- Soft stop between a linear axis's carriage and its end cap, used when the axis homes at creep speed.
- Cap: flat face with a 3 mm hole, 6 deep. From the machine bed the hole's centre is at 47.4 mm and the cap's top at 50.5.
- Carriage: flat aluminium end face whose lower edge is 45.5 above the bed.
- At the end of the working stroke the carriage stands 15.5 mm from the cap; at least 10 mm of that must stay free for overrun.
- Push: 50 N, repeated at every start-up. Faster impacts are prevented elsewhere.
- 0 to 50 °C, some grease.
- Must go in by hand and stay in.
- Two per axis, 3,000 a year.

A stop this small needs no screw: it is one TPU moulding with a barbed stem. Two barbs, 3.5 mm across, grip the 3 mm hole by 0.25 mm a side. They are soft enough to strip from a plain two-part mould. The stem is 5 mm long, so it cannot bottom in the 6 mm hole.

The head is 4.5 mm across at the cap and tapers to 3.8 mm. At that size the tip's lower edge is at 47.4 - 1.9 = 45.5 mm, level with the carriage's underside; a wider tip would hang over the edge. Its rounded rim leaves a 3 mm flat, so 50 N makes 7 MPa, to be tested for lasting set.

It stands 1.8 mm proud and leaves 13.7 mm for overrun. That height suits creeping contact only.

The model, in FreeCAD:

```python
"""Buffer. Two barbs on its stem hold it in the cap. Origin: the face that bears on the cap; z points level from there to the carriage."""

import FreeCAD as App
import Part
from FreeCAD import Vector

LEAD_IN = 0.5  # the stem's tip is this much smaller in diameter than the stem
BUFFER_D = 4.5
BUFFER_TIP_D = 3.8
BUFFER_H = 1.8
BUFFER_STEM_D = 3.1
BUFFER_STEM_L = 5
BARB_D, BARB_L = 3.5, 1.2


def turned(corners):
    """A round solid from its half section: corners are (diameter, place along the axis)."""
    points = [Vector(d / 2, 0, z) for d, z in corners]
    face = Part.Face(Part.makePolygon(points + points[:1]))
    return face.revolve(Vector(0, 0, 0), Vector(0, 0, 1), 360)


barbs = [(d, k * BARB_L - BUFFER_STEM_L) for k in (2, 1) for d in (BUFFER_STEM_D, BARB_D)]
buffer = turned([(0, BUFFER_H), (BUFFER_TIP_D, BUFFER_H), (BUFFER_D, 0), (BUFFER_STEM_D, 0), *barbs,
                 (BUFFER_STEM_D - LEAD_IN, -BUFFER_STEM_L), (0, -BUFFER_STEM_L)])
tip_edges = [e for e in buffer.Edges if e.CenterOfMass.z > BUFFER_H - 0.01]
buffer = buffer.makeFillet(0.5, tip_edges)

result = buffer
Part.show(result)
```
